- Connects a toy quadcopter's propeller to its thin steel shaft.
- Datum: upper face of the top shaft bearing, on the rotor axis.
- Shaft: 1.48 mm in the bearing, then a knurled seat of 1.38 mm, with crests to 1.48 mm, from 0.5 to 7.2 mm above the datum, where it ends.
- The shaft floats 0.4 mm endways. At rest the rotor's weight comes down on the bearing through this part.
- Propeller: a polypropylene hub up to 6.4 mm across, from 2.2 to 21.8 mm above the datum; its bore will be made to suit this part.
- Worst load: 6 N·mm of torque and 0.48 N of lift at 4,800 rpm.
- Owners change propellers often. A workshop must be able to push out a bent shaft from above.
- Yearly need: 400,000.

Two joints meet here: one that stays tight on steel and one that is undone after every bad crash. Acetal suits both. It grips a knurl, holds a formed thread and slides well on the bearing as the rotor starts and stops.

The lower bore is 7 mm long and slightly under the shaft's 1.38 mm, so the crests bite in. It begins 0.2 mm above the bearing, in the middle of the float. From the top a hole runs down to the shaft's end, narrowing from 1.4 to 1.2 mm. It takes the propeller's 1.7 mm screw and also lets a 1 mm punch through to drive out a bent shaft.

Outside, the sleeve is 18 mm long and tapers from 4.2 mm to 3.9 mm at the top, so a hub slides on easily and seats without rocking. A flat 6 mm long carries the torque, about 5 N at its edge, and leaves 0.8 mm of wall beside the screw's hole. The part is injection moulded with a core pin from each end.

CAD program (CadQuery, mm):

```python
"""Propeller sleeve. The screw's hole runs through to the shaft, so that a 1 mm punch drives a bent shaft out from above.

The upper face of the top shaft bearing is at z = 8.8; the rotor axis is the z axis, with the propeller upward."""

import math
import cadquery as cq

PILOT_D = 1.35
SHAFT_TOP = 16
SLEEVE_SEAT_D = 1.38
TUBE_Z = (-10.6, 8.8)
END_PLAY = 0.4
KNURL_GRIP = 0.012  # the bore is this much under the shaft's seat; the knurl's crests stand 0.1 over the seat and do the holding
SLEEVE_D, SLEEVE_Z, SLEEVE_FLAT, FLAT_L = 3.9, (TUBE_Z[1] + END_PLAY / 2, 27), 1.5, 6


def post(z0, z1, d, draft):
    """A boss or core pin, d across at z0, that narrows toward z1."""
    h = abs(z1 - z0)
    cone = cq.Solid.makeCone(
        d / 2,
        d / 2 - h * math.tan(math.radians(draft)),
        h,
        cq.Vector(0, 0, z0),
        cq.Vector(0, 0, math.copysign(1, z1 - z0)),
    )
    return cq.Workplane(obj=cone)


def drive_form():
    """The sleeve's taper with its flat, which runs out in a ramp."""
    top, flat, foot = SLEEVE_Z[1], SLEEVE_FLAT, SLEEVE_Z[1] - FLAT_L
    side_view = [(flat - 0.01, top + 1), (flat + 0.06, foot), (flat + 1.2, foot - 3), (4, foot - 3), (4, top + 1)]
    relief = cq.Workplane("XZ").polyline(side_view).close().extrude(3, both=True)
    return post(top, SLEEVE_Z[0], SLEEVE_D, -0.5).cut(relief)


seat = (
    cq.Workplane("XY", origin=(0, 0, SLEEVE_Z[0]))
    .circle((SLEEVE_SEAT_D - KNURL_GRIP) / 2)
    .extrude(SHAFT_TOP - SLEEVE_Z[0])
)
pilot = post(SLEEVE_Z[1], SHAFT_TOP, PILOT_D + 0.05, 0.5)

sleeve = (
    drive_form()
    .faces(">Z").edges().chamfer(0.3)
    .cut(seat)
    .cut(pilot)
    .faces("<Z").edges(cq.selectors.RadiusNthSelector(0)).chamfer(0.3)
)

result = sleeve
```
